Wires run through the middle of a robot's wrist joint, inside a motor axle that spins at 3,030 rpm. This piece keeps them off the axle. It turns with the joint's output and drives a magnet ring, so it also reports the output's angle.

Heights from the output flange's outer face:
- flange, bore 10.00, 0 to 7; the piece is held here
- axle, bore 12, 7.8 to 79.8
- plain bush, bore 10.7, 80.75 to 84.15
- magnet ring, bore 10, 84.65 to 90.65, with an M2.5 cone-point screw at 88.65

Flange and piece go in together from below; bush and ring come on from the top afterwards. Plastic guards made for an 8 mm bore are pushed into both ends, the top one at 94.65. Nothing magnetic near the ring, please. Loads are only the wires' twist. We need 12,000 a year.

Bush and magnet ring have to slide on from the top, so the outside steps down as it rises. It is 11 mm through the axle, which leaves 0.5 mm all round. It is 10.6 in the bush, for 0.1 of play, and 9.96 in the magnet ring. A short taper leads from 11 to 10.6, just where the axle ends.

At the bottom, 7 mm of 10.03 diameter is pressed into the flange's 10.00 bore. The step up to 11 stops on the flange, so the ring's height comes out right without a gauge.

With an 8 mm bore the wall is 1.5 mm in the long part. That is ample for twisting wires, and stiff enough with the tube held at one end and steadied at the other.

A 1.5 mm cross hole at 88.65 takes the screw's cone, so the ring can't creep and goes back at the same angle. Aluminium 6061 doesn't disturb the magnet. Turning from drawn tube saves boring 95 mm deep.

The model, in build123d:

```python
"""Small wire tube. The output flange's outer face, from which the brief's heights count, lies on z = -54.15; up is the same."""

import math
from functools import cache
from build123d import *

WRIST_STEP = 94.65  # axis 4 to axis 6
BREAK = 0.3  # broken edge
LEAD_IN = 0.5
FLANGE_EDGE = 2  # bright rim of an output flange
CLOSE_PLAY = 0.015  # on the diameter, in each fit that centres the wave generator in its gear
AXLE_KEY_DEPTH = 1.2
SLIDE_WALL, SLIDE_LENGTH = 1, 6  # PTFE ring; it slides back into the housing to bare the coupling screws
SLIDE_ROOM = SLIDE_LENGTH + 0.5
HUB_RIB = 1.5  # between lip seal and front bearing
MAGNET_OVER = 2
PLATE = 4
PLATE_PILOT = 1.5
SNAP_LAND = 1.2
STAR_LIFT = 4
STAR_THICK = 1.5
SHIM = 1
PIN_INSET = 2.4  # from the solenoid's axis toward the axle, so that an arm meets the pin squarely with its flank
BOARD_LIFT, BOARD = 15, 1.6
TOP_PLATE_LIFT, TOP_PLATE = 10, 1.5
READER_HEIGHT, READER_GAP = 1, 0.75  # optical reader under the board
RING_LIFT = 1.5
RING_TRACK = 2
RING_HUB = 4
SET_HOLE = 1.5
TUBE_BUSH_PLAY = 0.1


def polar(radius, degrees):
    return radius * math.cos(math.radians(degrees)), radius * math.sin(math.radians(degrees))


def around(circle, angles):
    return [polar(circle / 2, a) for a in angles]


def evenly(count, start=0.0):
    return [start + k * 360 / count for k in range(count)]


def radial(radius, z, angle=0):
    """A frame on a round piece's side; its z axis points outward."""
    return Rot(0, 0, angle) * Pos(radius, 0, z) * Rot(0, 90, 0)


class Joint:
    """A joint module. Origin: where the side port's axis meets the joint's; +x to the port, +z to the lid, the output below."""

    def __init__(self):
        self.radius = self.barrel / 2
        self.flange_face = -self.seam - self.sunk
        self.flange_back = -self.seam + FLANGE_EDGE
        self.mouth = self.flange_back + self.gap
        self.gear_face = self.flange_back
        self.collar_top = self.gear_face + self.end_seal[2]
        self.mesh = self.teeth + 0.4
        self.web_top = self.gear_seat + self.web
        self.seal_top = self.gear_seat + self.seal[2]
        self.hub_floor = self.seal_top + HUB_RIB
        self.front_z = self.hub_floor + self.preload[3]
        self.hub_top = self.front_z + self.front[2]
        self.front_seat = self.front[1] + CLOSE_PLAY  # the outer ring slides, so that the wave washer preloads both bearings
        self.rotor_z = self.hub_top + 2
        self.stator_z = self.rotor_z + MAGNET_OVER
        self.rotor_top = self.stator_z + self.stack + MAGNET_OVER
        self.winding_top = self.stator_z + self.stack + self.winding
        self.plate_seat = self.winding_top + 1.5 + PLATE_PILOT
        self.plate_top = self.plate_seat + PLATE
        self.rear_z = self.plate_top - self.rear[2]
        self.snap_z = self.rear_z - self.snap[1] - 0.1
        self.plate_foot = self.snap_z - SNAP_LAND
        self.star_z = self.plate_top + STAR_LIFT
        self.spring_z = self.star_z + STAR_THICK
        self.clips = (self.star_z - SHIM - self.clip[1], self.spring_z + self.spring[3] + SHIM)
        self.board_z = self.plate_top + BOARD_LIFT
        self.board_top = self.board_z + BOARD
        self.axle_top = self.board_z - READER_HEIGHT - READER_GAP
        self.disc_z = self.clips[1] + self.clip[1] + 1
        self.axle_foot = self.gear_face + 0.8
        self.wave_z = self.collar_top + 0.5
        self.wave_top = self.wave_z + self.wave[1]
        self.key_frame = radial(self.wave[0] / 2 - AXLE_KEY_DEPTH, self.wave_z + self.wave[1] / 2)
        self.tube_top = self.board_top + self.tube_over
        self.tube_seat, self.journal, self.board_hole = self.tube - 1, self.tube - 0.3, self.tube + 1.5
        self.ring_z = self.board_top + RING_LIFT
        self.set_screw_z = self.ring_z + RING_TRACK + RING_HUB / 2
        self.slide_bore = self.gear + 2 * SLIDE_WALL + 0.2
        self.coupling_angles = [a for a in evenly(self.couplings + 2) if a % 180]
        self.coupling_spots = around(self.coupling_circle, self.coupling_angles)
        self.extra_spots = around(self.coupling_circle, self.extra_angles)
        self.gear_spots = around(self.gear_circle, evenly(self.gear_screws, 180 / self.gear_screws))
        self.output_spots = around(self.output_circle, evenly(self.gear_screws, 180 / self.gear_screws))
        self.dowel_spot = polar(self.output_circle / 2, 180)
        self.rib_spots = around(self.rib_circle, self.rib_angles)
        self.post_spots = around(self.post_circle, self.post_angles)
        self.board_dowel_spots = around(self.dowel_circle, self.dowel_angles)
        self.pin_radius = self.solenoid_radius - PIN_INSET
        self.pin_spot, self.solenoid_spot = polar(self.pin_radius, self.pin_angle), polar(self.solenoid_radius, self.pin_angle)
        self.lid_seats = [self.board_top + self.deck + post for post in self.lid_posts]
        self.port_frame = Location(Plane((self.port, 0, 0), x_dir=(0, 0, 1), z_dir=(1, 0, 0)))


class Small(Joint):
    name = "Small"
    barrel, port = 75, 45.5
    seam = WRIST_STEP - port
    blend = (5, 5.5, 9)
    rim, rim_slope = 26.5, 25
    lid_rows = [(37.6, 25, 28), (36.9, 16.5, 38), (35.8, 7.5, 47.2), (34.2, 3, 51.8), (31, 1, 54.4), (25, 0, 55.6), (10, 0, 56.2)]
    post_circle, post_angles, lid_posts, deck = 58, [60, 180, 300], [6, 6, 6], TOP_PLATE_LIFT + TOP_PLATE
    lid_ribs = [(0, 2.8, 49), (19, 16, 33)]  # place, width and top on the tall side: a rib under its screw, and a raised pad beside that
    pilot, sunk, gap = 72, 5, 4
    screw, couplings, coupling_circle, coupling_length, coupling_thread, keyhole, twist = 3, 8, 63, 12, 5.5, 6.8, 14
    extra_angles, slide_room = [], SLIDE_ROOM
    # size 14 gear and all that lies behind it
    gear, gear_seat, gear_ring, gear_circle, gear_screws, gear_screw_length = 70, -27, 13.5, 64, 8, 20
    spline, output_circle, output_screw_length, teeth, race, wave = 50, 44, 8, 35.6, 54, (16, 10)
    web, annulus, sleeve, hub, floor = 5.5, 68.6, 54.6, 31, 3
    rib, rib_circle, rib_angles = 6, 61, [45, 135, 225, 315]
    seal, end_seal, front, rear = (17, 23, 3), (15, 21, 3), (17, 26, 5), (15, 24, 5)
    snap, spacer = (24.8, 1, 1.75), 18
    preload, spring = (21.4, 25.6, 0.3, 1.4, 2.2), (15.4, 21, 0.4, 1.5, 2.2)
    spring_force = 120  # N; the star slips at 0.32 N m, and full load drives the axle back with 0.06
    clip, shim = (14.3, 1, 2.2, 3.6), 21
    stator, air, rotor_bore, stack, winding = 50, 35, 26, 14, 3.5
    axle_bore, tube, tube_bore, tube_over, tube_press = 12, 11, 8, 11.5, 0.03
    edge_bush = (7, 8, 12, 0.5)
    plate, notch_x, dowel_circle, dowel_angles = 68, 18, 60, [112, 283]
    star_root, star_arm, star_fillet, solenoid_radius, pin_angle = 21, 5, 3, 21, 225
    disc, magnet, board, board_notch = 28, 22, 67, 26
    sockets = {"J1": (21.5, -11.5, 22), "J2": (-13.3, 22, 22), "J3": (19, 0, 13), "J4": (-5.5, 19, 16)}
    bundle, head_way, tail_aim = 3, [(-15, -11, 17), (-6, -14, 21), (0, -6, 20)], (-19, 6)
    motor_wire, motor_way = ("AWG24", 1.8), [(28, 6, 15), (25, 10, 21)]
    rated, peak = 11, 28


SMALL = Small()


def broken(profile):
    """A turned profile of (diameter, z) corners; a third number is the chamfer of that corner."""
    points = []
    for before, corner, after in zip(profile[-1:] + profile[:-1], profile, profile[1:] + profile[:1]):
        for other in (before, after) if len(corner) > 2 else ():
            share = corner[2] / math.hypot((other[0] - corner[0]) / 2, other[1] - corner[1])
            points.append((corner[0] + (other[0] - corner[0]) * share, corner[1] + (other[1] - corner[1]) * share))
        if len(corner) == 2:
            points.append(corner)
    return points


def revolved(profile, mode=Mode.ADD, at=Location()):
    """Revolves a profile about the z axis of a frame."""
    with BuildSketch(Plane(at * Location(Plane.XZ))) as section:
        Polygon(*[(d / 2, z) for d, z in broken(profile)], align=None)
    revolve(section.sketch, at.z_axis, mode=mode)


def bores(spots, diameter, start, end, at=Location(), mode=Mode.SUBTRACT):
    """Round holes along the z axis of a frame."""
    with Locations(*[at * Pos(x, y, (start + end) / 2) for x, y in spots]):
        Cylinder(diameter / 2, abs(end - start), mode=mode)


MIDDLE = [(0, 0)]


def wire_tube_profile(j):
    """Pressed into the output flange and steadied by a bush in the board, it shields the wires from the motor axle and turns the absolute encoder's ring."""
    foot, journal, head = j.tube_seat + j.tube_press, j.journal - TUBE_BUSH_PLAY, j.tube_seat - 0.04
    return [(j.tube_bore, j.flange_face, BREAK), (foot, j.flange_face, BREAK), (foot, j.gear_face), (j.tube, j.gear_face), (j.tube, j.axle_top - LEAD_IN), (journal, j.axle_top),
            (journal, j.ring_z, 0.1), (head, j.ring_z), (head, j.tube_top, BREAK), (j.tube_bore, j.tube_top, BREAK)]


def wire_tube(j):
    with BuildPart() as tube:
        revolved(wire_tube_profile(j))
        bores(MIDDLE, SET_HOLE, 0, j.tube, radial(0, j.set_screw_z, 90))
    return tube.part


@cache
def make_small_wire_tube():
    return wire_tube(SMALL)


result = make_small_wire_tube()
```
